Eight idler gears in each robot run on ball bearings of 5 × 13 × 4 mm. This pin holds one such bearing on an aluminium cover, as a cantilever.

Datum is the face of the cover's boss, 7 mm across. The boss has a 4 mm H7 hole, 5.6 mm deep. The bearing's inner ring rests on that face and reaches to 4 mm. The gear round it leaves an 11.4 mm opening on the free side, and the pocket's wall stands at 5.8 mm.

When a wheel's clutch slips, the gear pushes sideways with 185 N, or 280 N if the clutch grips harder than planned. The pin must also keep the bearing from sliding off, with no loose fasteners in the gear pocket. Greased, −20 to +60 °C. 2,400 a year.

One turned piece does it: a head, a bearing seat and a press seat, from stainless 303. Both seats are cut in one chucking, so the gear runs true to the hole.

The press seat is 4.023 mm across, the middle of s6, and 5 mm long. It leaves 0.6 mm at the hole's bottom. The bearing seat is 4.99 mm, so the ring slides on, and 4 mm long like the ring. The 7 mm head, 0.8 mm thick, holds the ring against the boss. It passes the gear's opening and stays 1 mm off the wall.

The weakest section is the press seat at the boss face. With 280 N at mid-bearing, 2 mm out, it sees 560 N mm / 6.4 mm³ = 88 MPa, well within this steel. A 0.2 mm chamfer leads the pin into its hole.

The model, in CadQuery:

```python
"""Idler pin. z = 0 is the head's free face, and z runs into the cover, whose boss face is at z = 4.8."""

import cadquery as cq

SMALL_EDGE = 0.2
PRESSED_D = 4.023  # the middle of 4 s6, for steel pins in H7 holes in aluminium
IDLER_BEARING = (5, 13, 4)
IDLER_BOSS_D = 7
IDLER_PIN_STEPS = [(IDLER_BOSS_D, 0.8), (IDLER_BEARING[0] - 0.01, IDLER_BEARING[2]), (PRESSED_D, 5)]

(head_d, head_length), (seat_d, seat_length), (pressed_d, pressed_length) = IDLER_PIN_STEPS

result = (
    cq.Workplane("XY")
    .circle(head_d / 2)
    .extrude(head_length)
    .edges("%CIRCLE")
    .chamfer(SMALL_EDGE)
    .faces(">Z")
    .workplane()
    .circle(seat_d / 2)
    .extrude(seat_length)
    .faces(">Z")
    .edges()
    .chamfer(SMALL_EDGE)
    .faces(">Z")
    .workplane()
    .circle(pressed_d / 2)
    .extrude(pressed_length)
    .faces(">Z")
    .edges()
    .chamfer(SMALL_EDGE)
)
```
